Two cables, 9 and 7 mm thick, wind up through the hollow tilt axis of a robot wrist at a radius of about 28 mm and must be held still where they leave it. The part hangs under a fixed steel bracket that has a round nose of 29 mm radius and an 18 mm hole on the axis. Below the bracket's underside by 14 mm begins the bore of the turning hub, 76 mm across, which swings ±120° and must never touch. Both cables leave sideways, just under the bracket, into a channel on one side only. Cable ties can pass through the bracket's hole. The cables flex with every tilt, so nothing may chafe them. 800 a year.

The last turn of each cable needs a wall to lie against, so the guide is a bell, open below, with two steps inside. The 7 mm cable lies in the upper one, at about 25 radius, and the 9 mm cable in the lower one, at about 31. They don't rub on each other there.

Outside it is 33 in radius at the bead and 17 high. It dips 3 into the hub's bore, with almost 5 clear all round. Toward the channel the bell is cut off flat, 12 from the axis, which lets both cables out.

PA6 is smooth and tough against moving cable jackets. The shape has no undercut: it is moulded in two halves parted at the bead, with tapered walls of 1.8 to 2.5, and up to 3 at the shoulder between the steps. The edge between the steps is rounded. So are the inner edge of the lower rim, by 1.5, over which the 9 mm cable enters, and the inside edges of the flat cut, by 1, where both cables leave: left sharp, they would chafe the jackets. An 18 hole in the top matches the bracket's, so two ties can loop through it round bracket, guide and cables. They grip only the 9 mm cable, though: drawn tight from the hole to that cable, they pass about 3 clear of the 7 mm one, which they would leave loose. So that one gets a third tie of its own, just past the end of the wall where it leaves the bell: through the hole, under the 7 mm cable alone and up over the bracket's edge. No screws are needed.

The part in build123d (millimetres):

```python
"""Cable guide. A bell under the bracket, open toward the channel, in which the last turn of each cable lies."""

from build123d import *

BRACKET_HOLE_D = 18
GUIDE_R, GUIDE_BEAD_R, GUIDE_H, GUIDE_WALL, GUIDE_MOUTH_X = 28, 33, 17, 2.5, 12


def figure(points, plane=Plane.XY, radii=None):
    """A polygon on a plane; radii rounds the corners that it names by their index."""
    with BuildSketch(plane) as sketch:
        with BuildLine():
            Polyline(*points, close=True)
        make_face()
        for index, radius in (radii or {}).items():
            fillet(sketch.vertices().sort_by_distance((*points[index], 0))[0], radius)
    return sketch.sketch


def lathe(*points, radii=None, mode=Mode.ADD):
    """Revolves an outline of (radius, z) about z."""
    revolve(figure(points, Plane.XZ, radii), Axis.Z, mode=mode)


MOUTH_EDGE_R = 1  # inside the flat cut, where the cables leave
GUIDE_BEAD_Z = -12.5
GUIDE_OUTSIDE = [(GUIDE_R - 0.3, 0), (GUIDE_R, -7), (GUIDE_BEAD_R, -9), (GUIDE_BEAD_R + 0.2, GUIDE_BEAD_Z)]
GUIDE_INSIDE = [(GUIDE_BEAD_R - 1.8, -GUIDE_H), (GUIDE_BEAD_R - 2, -11), (GUIDE_R - GUIDE_WALL, -9), (GUIDE_R - GUIDE_WALL - 0.3, -GUIDE_WALL), (BRACKET_HOLE_D / 2, -GUIDE_WALL)]


def guide_mouth():
    x, far = GUIDE_MOUTH_X, GUIDE_BEAD_R + 10
    with BuildPart() as mouth:
        extrude(figure([(x, -GUIDE_H - 1), (far, -GUIDE_H - 1), (far, 1), (x + 0.5, 1)], Plane.XZ), far, both=True)
    return mouth.part


with BuildPart() as guide:
    # A thick blank with the bell's inside: its edges are rounded before the outside is cut, as the rim is narrow
    blank_r = GUIDE_BEAD_R + 5
    lathe((BRACKET_HOLE_D / 2, 0.5), (blank_r, 0.5), (blank_r, -GUIDE_H), *GUIDE_INSIDE, radii={3: 1.5, 4: 1.5, 5: 2, 6: 1})
    add(guide_mouth(), mode=Mode.SUBTRACT)
    # From the edge under the top, the round runs on down both walls
    fillet(guide.edges().filter_by(Axis.Y).filter_by_position(Axis.Z, -GUIDE_WALL - 0.1, -GUIDE_WALL + 0.1), MOUTH_EDGE_R)
    lathe((0, 0), *GUIDE_OUTSIDE, (GUIDE_BEAD_R - 0.1, -GUIDE_H - 2.25), (0, -GUIDE_H - 2.25), radii={1: 1, 2: 1.5, 3: 4}, mode=Mode.INTERSECT)

result = guide.part
```
